A worm reducer hangs on its output shaft inside a robot's hull. A slotted arm on its case stops it turning, and this part ties the arm's pin to the hull's side wall.
- Pin: a shoulder screw with a 16 mm shoulder, 10 long, and an M12 thread 18 long. Take the face it seats on as datum.
- The wall's inner face is 48 from the datum. The wall is 10 mm aluminium and must stay watertight.
- The slot lies level, so the pin is loaded only up or down, 162 to 178 from the output's axis, which shifts as the track is tensioned.
- Output torque: 330 N m rated, 600 at peak, both ways.
- The arm pushes about 5 in front of the datum.
- We need 160 a year.

600 N m at 162 mm puts 3.7 kN on the pin. It acts 53 from the wall, so the root sees 196 N m.

A plain block does this: sawn from 6061-T6 flat bar, 60 x 30, milled to 52 x 28 and 48 long, then drilled and tapped. With the 28 side upright the root bends at about 29 MPa. The pin's M12 thread goes 21 deep in one end.

Two M8 threads, 22 deep and 32 apart, take screws from outside the wall, where their heads can seal. The block pries over its lower or upper edge, 14 from the screws, which pulls at each with 7.0 kN. An M8 tightened to about 15 kN outweighs that.

The M12 hole and the M8 holes overlap in length, but at 16 off centre 7.5 mm of metal stays between them.

The model, in build123d:

```python
"""Torque anchor. It reaches from the pin's seat, at z = 0, to the hull's side wall."""

from functools import cache
from build123d import *

PITCHES = {3: 0.5, 4: 0.7, 5: 0.8, 6: 1, 8: 1.25, 10: 1.5, 12: 1.75, 14: 1.5, 16: 1.5}
HULL_X = 170
WALL = 10
INSIDE_X = HULL_X - WALL
REDUCER_X = 59
REDUCER_SIDE = 44
TORQUE_T = 8
TORQUE_PIN = (16, 10)
ANCHOR = (52, 28)
ANCHOR_PITCH = 32
ANCHOR_X = REDUCER_X + REDUCER_SIDE + (TORQUE_T + TORQUE_PIN[1]) / 2
UP = (Align.CENTER, Align.CENTER, Align.MIN)
CUT = Mode.SUBTRACT


def outline(points, radius=0, plane=Plane.XY):
    """A sketch through points, with rounded corners."""
    turn = sum(a[0] * b[1] - a[1] * b[0] for a, b in zip(points, points[1:] + points[:1]))
    with BuildSketch(plane) as sketch:
        Polygon(*(points if turn > 0 else points[::-1]), align=None)
        if radius:
            fillet(sketch.vertices(), radius)
    return sketch.sketch


def half_section(*corners):
    """The section of a round piece about z: (diameter, z), or (diameter, z, chamfer)."""
    spots, points = [Vector(c[0] / 2, c[1]) for c in corners], []
    for k, (corner, spot) in enumerate(zip(corners, spots)):
        beside = (spots[k - 1], spots[(k + 1) % len(spots)])
        points += [spot + (other - spot).normalized() * corner[2] for other in beside] if len(corner) > 2 else [spot]
    return outline([(p.X, p.Y) for p in points], plane=Plane.XZ)


@cache
def tap_room(m, depth, through):
    pilot, tip = m - PITCHES[m], depth + 2.5 * PITCHES[m]
    below = [(0, -depth)] if through else [(pilot, -depth), (pilot, -tip), (0, -tip - 0.3 * pilot)]
    with BuildPart() as room:
        revolve(half_section((0, 0), (m, 0), (m, -depth), *below), Axis.Z)
    return room.part


def tap(m, depth, through=False):
    """A tapped hole down from each location; a blind one is drilled on past its thread."""
    add(tap_room(m, depth, through), mode=CUT)


length = INSIDE_X - ANCHOR_X
with BuildPart() as part:
    Box(*ANCHOR, length, align=UP)
    with Locations(Rot(180, 0, 0)):
        tap(12, 21)
    with Locations((0, 0, length)), GridLocations(ANCHOR_PITCH, 0, 2, 1):
        tap(8, 22)

result = part.part
```
